This lid closes the control box of a pond raft against sun, rain and jets; 50 are needed a year. The box's rim is 180 x 200 mm outside and 12 mm thick, and a seal with hard stops keeps the lid 4 mm above it. Eight M5 screws go down into the rim; from its centre they lie at x = ±80 with y = -86, 0 and 86, and at x = 0 with y = ±90. On one 180 mm side, a switch plate stands on the wall with its top edge 21 mm below the rim's upper face. Water should not be able to drive straight at the seal, and the lid has to come off upward.

A flat plate would seal but leave the joint open to jets, so I fold a skirt down on all four sides. In 2 mm 5052, which bends at a 2 mm radius without cracking, one laser-cut blank makes the whole lid, and 50 a year need no press tool.

The skirts hang 3 mm clear of the rim, so the lid lifts off freely and water drips away instead of creeping up. The lid is 20 mm high overall. Its lower edge therefore lies 14 mm below the rim's upper face: it covers the seal and the full rim, and stays 7 mm above the switch plate.

Each skirt stops short of the corners, which needs no corner welding. A jet can still reach the seal's outer edge through the small gaps there, so the finished box has to be tested at its corners. Eight 5.5 mm holes pass the screws, and none is more than 86 mm from the next along a side, which keeps the thin sheet down on its seal.

The model, in CadQuery:

```python
"""Box lid. Made upside down: the four skirts are folded up."""

import math

import cadquery as cq

CLEAR = {3: 3.4, 4: 4.5, 5: 5.5, 6: 6.6, 8: 9, 10: 11, 12: 13.5}  # clearance holes, ISO 273 medium
BOX_W = 180
BOX_L = 200
LID_SCREWS = [(x * 80, y) for x in (-1, 1) for y in (-86, 0, 86)] + [(0, -90), (0, 90)]
LID_T, LID_BEND_R, LID_PLAY, LID_DROP = 2, 2, 3, 20
LID_FLAT = (BOX_W + 2 * (LID_PLAY - LID_BEND_R), BOX_L + 2 * (LID_PLAY - LID_BEND_R))
LID_RELIEF = 3  # each skirt stops short of the corner

lid = cq.Workplane("XY").box(*LID_FLAT, LID_T, centered=(True, True, False))

bend_z = LID_T + LID_BEND_R
outer_r = LID_BEND_R + LID_T
s = math.sqrt(0.5)
for angle, (across, along) in zip((0, 90, 180, 270), (LID_FLAT, LID_FLAT[::-1]) * 2):
    x = across / 2
    skirt = (
        cq.Workplane("XZ")
        .moveTo(x, LID_T)
        .threePointArc((x + LID_BEND_R * s, bend_z - LID_BEND_R * s), (x + LID_BEND_R, bend_z))
        .lineTo(x + LID_BEND_R, LID_DROP)
        .lineTo(x + outer_r, LID_DROP)
        .lineTo(x + outer_r, bend_z)
        .threePointArc((x + outer_r * s, bend_z - outer_r * s), (x, 0))
        .close()
        .extrude(along / 2 - LID_RELIEF, both=True)
    )
    lid = lid.union(skirt.rotate((0, 0, 0), (0, 0, 1), angle))

screw_holes = cq.Workplane("XY").pushPoints(LID_SCREWS).circle(CLEAR[5] / 2).extrude(LID_T)

result = lid.cut(screw_holes)
```
